- A robot's first arm swings ±125° from straight ahead. This part stops it a few degrees further, either way, when it is pushed by hand or driven slowly.
- Datum: the shoulder axis and the base's flat top, an aluminium wall 12 thick.
- The arm carries two urethane bumpers, 30 in diameter, centred 107 along the arm and 32 to either side of its middle. They hang from 44 down to 34 above the base.
- Free room is behind the axis: from 71 to 109 back, and up to 44 high.
- Worst push: the drive's peak of 243 N m about the axis.
- One per robot, 500 a year.

A plain bar across the base can stop both directions, one at each end. Its length sets the angle. The bumpers run on a radius of 111.7 mm. With a 100 mm bar, one touches the end face when its centre is 50 + 15 = 65 mm to the side, which is at about 128°.

The bar is 20 mm thick and centred 90 mm behind the axis, where the bumper's middle arrives. At 40 mm high it meets the lower 6 mm of the bumper and leaves 4 mm under the arm.

The push is 243 / 0.091 = 2.7 kN, about 37 mm above the base. Two M8 screws, 60 mm apart along the bar, hold it; the one nearer the bumper sees about 1.2 kN from the tipping. Their heads are sunk 11.5 mm, so the arm passes over them.

This is sawn S235 bar with two milled holes and chamfered top edges, blackened.

The part in CadQuery (millimetres):

```python
"""Stop block. The origin is the middle of its underside, on the base's top and 90 behind the shoulder axis; x points away from the axis."""

import cadquery as cq

LEAD_IN = 0.5
CLEARANCE = {3: 3.4, 4: 4.5, 5: 5.5, 6: 6.6, 8: 9, 12: 13.5}  # ISO 273
COUNTERBORE = {4: 8, 5: 10, 6: 11, 8: 14}
BLOCK_SIZE = (20, 100, 40)
BLOCK_SINK = 11.5
BLOCK_SCREWS = [(0, -30), (0, 30)]

block = (
    cq.Workplane("XY")
    .box(*BLOCK_SIZE, centered=(True, True, False))
    .faces(">Z")
    .edges()
    .chamfer(LEAD_IN)
    .faces(">Z")
    .workplane(origin=(0, 0, BLOCK_SIZE[2]))
    .pushPoints(BLOCK_SCREWS)
    .cboreHole(CLEARANCE[8], COUNTERBORE[8], BLOCK_SINK)
)

result = block
```
